- This plate closes the cable opening at the back of a robot's base and carries its plug sockets.
- Opening: 308 × 92 mm, in a flat iron face 372 × 140 mm that can be tapped M6. A 1.6 mm squeezed gasket lies between.
- Three large sockets: cut-out 35 × 86 mm, M4 screws at 32 × 103, flange 43 × 113.
- One smaller socket: cut-out 35 × 65, screws at 32 × 83, flange 43 × 93.
- One battery case: flange 96 × 76, M4 screws at 86 × 60, one lead through its middle.
- All flanges are 4 mm thick, and their M4 × 8 screws come from outside. The sockets' locking levers need 15 mm between one socket's flange and the next.
- Plugs are pushed and pulled by hand; splashing water must stay out.
- 60 a year.

A flat plate with many openings is laser work. S235 is cheap, takes M4 threads and is painted.

The plate is 360 × 128 mm, which overlaps the opening by 26 mm at the ends and 18 mm above and below. It is 5 mm thick for the threads. An M4 × 8 screw passes the 4 mm flange and ends 1 mm short of the back, so it never touches the gasket.

The large sockets stand 64 mm apart, which leaves 21 mm between flanges. The smaller one follows at 60 mm and leaves 17. The battery case takes the remaining end, with a 12 mm hole for its lead.

Twelve M6 screws in two rows press the gasket, at most 72 mm apart along a row. Three in each row sit in the gaps between socket flanges, so the plate needn't be taller. The outline is broken by 0.5 mm, because hands work here.

CAD program (CadQuery, mm):

```python
"""Socket panel."""

import cadquery as cq

EDGE_BREAK = 0.5  # on the cut edges of pieces that are too large to tumble
CLEAR = {4: 4.5, 5: 5.5, 6: 6.6, 8: 9, 10: 11, 12: 13.5, 20: 22}
PANEL_W = 360
PANEL_H = 128
PANEL_T = 5
PANEL_SCREWS = [(u, v) for u in (-168, -100, -36, 26, 96, 168) for v in (-56, 56)]
SIZE_16B = ((35, 86), (32, 103))
SIZE_10B = ((35, 65), (32, 83))
# name, at, cut, screws: a bulkhead housing; they stand far enough apart for their levers
SOCKETS = [
    ("Motor socket", -132, *SIZE_16B),
    ("Motor socket", -68, *SIZE_16B),
    ("Trunk socket", -4, *SIZE_16B),
    ("Signal socket", 56, *SIZE_10B),
]
BATTERY_AT = 128
BATTERY_SCREWS = (86, 60)


def grid(width, height, x=0, y=0):
    return [(x + u * width / 2, y + v * height / 2) for u in (-1, 1) for v in (-1, 1)]


FITTING_SCREWS = [p for _, at, _, screws in SOCKETS for p in grid(*screws, at)] + grid(*BATTERY_SCREWS, BATTERY_AT)

panel = (
    cq.Workplane("XY")
    .box(PANEL_W, PANEL_H, PANEL_T, centered=(True, True, False))
    .edges("|Z")
    .fillet(6)
    .faces("|Z")
    .edges()
    .chamfer(EDGE_BREAK)
)

for _, at, cut, _ in SOCKETS:
    opening = cq.Workplane("XY").center(at, 0).rect(*cut).extrude(PANEL_T).edges("|Z").fillet(3)
    panel = panel.cut(opening)

panel = (
    panel.faces(">Z")
    .workplane(origin=(0, 0, PANEL_T))
    .pushPoints([(BATTERY_AT, 0)])
    .hole(12)
    .pushPoints(PANEL_SCREWS)
    .hole(CLEAR[6])
    .pushPoints(FITTING_SCREWS)
    .hole(4)
)

result = panel
```
